The screen of a quilting machine stands on a short round tube. This part is the tube's base, and fastens it to the flat top of a post.

- Post top: 80 mm square, with three M4 threads evenly spaced on a 54 mm circle, one of them toward the operator. The circle's centre is the datum.
- A cable comes up at the datum through a rubber grommet, whose rim is 24 mm across and stands 2 mm proud.
- Tube: 35 mm outside and 31 mm inside, upright on the datum, permanently joined to this part.
- Someone may lean on the screen's upper edge with 150 N, 210 mm above the post's top.
- The screws must be reachable from above with the tube in place.
- Needed: 200 a year.

A round disc suits a round tube and three screws. I cut it by laser from 5 mm S235, drill its holes, and weld the tube on.

The middle hole is 26 mm. It clears the grommet's rim by 1 mm all round, so the disc lies flat on the post, and it still leaves a ledge under the tube's wall.

The screws' heads are 7 mm wide, so on their 54 mm circle they stay 6 mm from the tube. That is room for the weld and the key. An outside diameter of 70 mm leaves 8 mm from each screw's centre to the edge and stays on the post's top.

Leaning gives 150 × 210 = 31.5 N m. With the disc tipping on its edge, the worst screw pulls about 410 N. Across the 9.5 mm to the tube, on a 20 mm wide strip, that is 47 MPa.

The model, in FreeCAD:

```python
"""Stand foot."""

import math
import FreeCAD as App
import Part
from FreeCAD import Vector

UPRIGHT_T = 5
STAND_BOLT = 27
CAP_HOLE = 20
CLEAR = {3: 3.4, 4: 4.5, 5: 5.5, 6: 6.6, 8: 9, 10: 11}


def ring_of(count, r, first=0):
    return [(r * math.cos(a), r * math.sin(a)) for a in (math.radians(first + 360 * k / count) for k in range(count))]


foot = Part.makeCylinder(70 / 2, UPRIGHT_T)
holes = [Part.makeCylinder((CAP_HOLE + 6) / 2, UPRIGHT_T)]
for x, y in ring_of(3, STAND_BOLT, -90):
    holes.append(Part.makeCylinder(CLEAR[4] / 2, UPRIGHT_T, Vector(x, y, 0)))

result = foot.cut(holes)
Part.show(result)
```
